Each track of a 15 t crawler is driven by a hydraulic motor with a built-in gearbox. This part holds that drive at the rear of the track frame.

- Datum: the sprocket's axis, with y backwards and x from the track's middle.
- The drive has a 189.9 pilot and eight M16 threads on a 232 circle, the first 22.5 degrees from the y axis. Its flange, 268 across, seats at x = 126.9 on the hull side.
- The frame's 19 mm inner plate ends at y = −307.5, with its hull-side face at x = 165. The part is welded to it.
- A mounting pad to the hull is welded on the same face, from y = −357.5 to −137.5.
- Chain pull reaches 49 kN in the plane x = 0, with a torque of 9.7 kN m.
- Mud, water and shock. Two per machine, 60 a year.

The chain pulls in the track's middle while the plate sits at the side, so bending governs. With the plate's mid-plane 146 mm from the chain, 49 kN makes 7.2 kN m.

I use 38.1 mm S355 plate, 290 mm high, which fills the space between drive flange and hull-side face. Through the front pair of screw holes, 255 mm of height remains, and this bending gives about 117 MPa. The pull itself adds 5 MPa, and the torque, which bends the plate in its own plane, 19 MPa: about 141 MPa at the worst corner, against a yield of 345 MPa. Behind that the drive's own flange stiffens the plate.

The outline is plasma-cut: straight where it meets the frame, and a half circle of 145 mm radius round the drive, which leaves 11 mm outside the flange. The 190 mm bore centres the drive, so it is finished on the mill. Three 9 mm holes hold the wide plate down for that cut. The eight 17.5 mm holes only clamp.

The model, in build123d:

```python
"""Drive plate. Here the sprocket's axis lies at y = 2357.5, z = 247.4, and x = 0 is the plate's mid-plane."""

import math
from build123d import *

T38 = 38.1
CLEAR = {4: 4.5, 6: 6.6, 8: 9, 10: 11, 12: 13.5, 16: 17.5, 20: 22}  # ISO 273 clearance holes
TOOLING_D = 9  # holes that hold a wide plate on the mill
LINK_PITCH = 135
TEETH = 9
LINKS = 42
PITCH_R = LINK_PITCH / 2 / math.sin(math.pi / TEETH)
SHOE_IN = 24
SHOE_T = 10
GROUSER = 16
WHEEL_Z = PITCH_R + SHOE_IN + SHOE_T + GROUSER
IDLER_Y, WHEELBASE = 130, (LINKS - TEETH) / 2 * LINK_PITCH
SPROCKET_Y = IDLER_Y + WHEELBASE
FRAME_Y = (-20, 2050)
DRIVE_TOOLING = [(SPROCKET_Y + 120, WHEEL_Z), (SPROCKET_Y - 250, WHEEL_Z - 100), (SPROCKET_Y - 250, WHEEL_Z + 100)]
DRIVE_PILOT = 190
DRIVE_PCD = 232


def rect(u0, u1, v0, v1, radius=0, mode=Mode.ADD):
    with Locations(((u0 + u1) / 2, (v0 + v1) / 2)):
        if radius:
            RectangleRounded(abs(u1 - u0), abs(v1 - v0), radius, mode=mode)
        else:
            Rectangle(abs(u1 - u0), abs(v1 - v0), mode=mode)


def disc(at, d):
    with Locations(at):
        Circle(d / 2)


def holes(d, points):
    with Locations(*points):
        Circle(d / 2, mode=Mode.SUBTRACT)


def circle_of(count, pcd, centre=(0, 0), first=0.5):
    turns = [2 * math.pi * (k + first) / count for k in range(count)]
    return [(centre[0] + pcd / 2 * math.cos(a), centre[1] + pcd / 2 * math.sin(a)) for a in turns]


with BuildPart() as part:
    with BuildSketch(Plane.YZ):
        rect(FRAME_Y[1], SPROCKET_Y, WHEEL_Z - 145, WHEEL_Z + 145)
        disc((SPROCKET_Y, WHEEL_Z), 290)
        holes(DRIVE_PILOT, [(SPROCKET_Y, WHEEL_Z)])
        holes(TOOLING_D, DRIVE_TOOLING)
        holes(CLEAR[16], circle_of(8, DRIVE_PCD, (SPROCKET_Y, WHEEL_Z)))
    extrude(amount=T38 / 2, both=True)

result = part.part
```
